The right wall of a cabinet drawer links the front to the back and rides on a ball slide; 6,000 are needed a year, each carrying half of a 100 N load. Measured back from the front's rear face and up from the wall's underside, the front sends in a headed 35 mm connector bolt at 74 up and two 8 mm dowels, 19 mm long, at 42 and 106; a 16 mm drawer back, centred 302 back, takes two 4 mm countersunk screws through the wall at 30.5 and 94.5 up. The slide, 35 mm high, is screwed to the outer face at 60 and 252 back, 62.5 up, and a 3 mm bottom sheet is screwed up from below at 80 and 220 back. The space is 325 mm deep and 139 mm high, and the buyer assembles the drawer with a screwdriver.

Everything fastens to this board, so I take 16 mm MDF, which is thick enough for a standard cam. The 15 mm cam bore is on the inner face, 34 mm from the front end, where a screwdriver reaches it and the slide doesn't cover it. At 12.5 mm deep it leaves 3.5 mm.

The wall is 314 mm long and 125 mm high. That carries it 4 mm past the drawer back and leaves 14 mm of headroom. The two screws for the back are countersunk outside, above and below the slide's 35 mm band, so their heads can't foul it.

The slide's pilot holes are 13 mm deep and stop 3 mm short of the inside. The bottom's screws go into 2 mm pilots in the lower edge. The top edges have a 1 mm radius, since hands reach over them. The board is sawn, bored from its faces and edges, and painted.

The part in OpenSCAD (millimetres):

```openscad
// Drawer right side.

$fn = 96;

EASE_R = 1; // board edges that a hand meets
BOARD = 16;
SYSTEM = 32;
CAM_D = 15; // standard 15 mm cam connector
CAM_DEPTH = 12.5;
CAM_SETBACK = 34;
DOWEL_D = 8;
DOWEL_L = 30;
DOWEL_IN = 11;
DOWEL_DEPTH = DOWEL_L - DOWEL_IN + 0.5;
SCREW_PILOT = 2.8;
SCREW_DEPTH = 13;
CLEARANCE_D = 4.5;
HEAD_D = 8;
SMALL_PILOT = 2;
SMALL_DEPTH = 18;
STANDOFF = 2;
DRAWER_H = 206;
RAIL_HOLES = [58, 250];
BOX_D = 314;
BOX_H = 125;
BOX_Z = 29;
BOX_BACK = 302;
BOX_SCREWS = [-SYSTEM, SYSTEM];
BASE_SCREW_YS = [80, 220];

cam_z = DRAWER_H / 2 - BOX_Z;
eps = 0.01;

// Each of these places a cutter on a face, with +z into the board.
module front(x, z) {
    translate([x, 0, z]) rotate([-90, 0, 0]) children();
}

module inside(y, z) {
    translate([-BOARD / 2, y, z]) rotate([0, 90, 0]) children();
}

module outside(y, z) {
    translate([BOARD / 2, y, z]) rotate([0, -90, 0]) children();
}

module bottom(x, y) {
    translate([x, y, 0]) children();
}

module hole(d, depth) {
    translate([0, 0, -eps]) cylinder(d = d, h = depth + eps);
}

// 90 degree countersink
module csk_hole(d, head_d, depth) {
    hole(d, depth);
    translate([0, 0, -eps])
        cylinder(r1 = head_d / 2 + eps, r2 = 0, h = head_d / 2 + eps);
}

module board() {
    translate([0, BOX_D, 0])
        rotate([90, 0, 0])
            linear_extrude(height = BOX_D)
                hull() {
                    translate([-BOARD / 2, 0])
                        square([BOARD, BOX_H - EASE_R]);
                    for (s = [-1, 1])
                        translate([s * (BOARD / 2 - EASE_R), BOX_H - EASE_R])
                            circle(r = EASE_R);
                }
}

module side() {
    difference() {
        board();

        // The holes of a cam joint in the board whose edge butts.
        front(0, cam_z) hole(DOWEL_D, CAM_SETBACK);
        inside(CAM_SETBACK, cam_z) hole(CAM_D, CAM_DEPTH);
        for (d = BOX_SCREWS)
            front(0, cam_z + d) hole(DOWEL_D, DOWEL_DEPTH);

        for (d = BOX_SCREWS)
            outside(BOX_BACK, BOX_H / 2 + d)
                csk_hole(CLEARANCE_D, HEAD_D, BOARD + 1);
        for (y = RAIL_HOLES)
            outside(STANDOFF + y, BOX_H / 2) hole(SCREW_PILOT, SCREW_DEPTH);
        for (y = BASE_SCREW_YS)
            bottom(0, y) hole(SMALL_PILOT, SMALL_DEPTH);
    }
}

side();
```
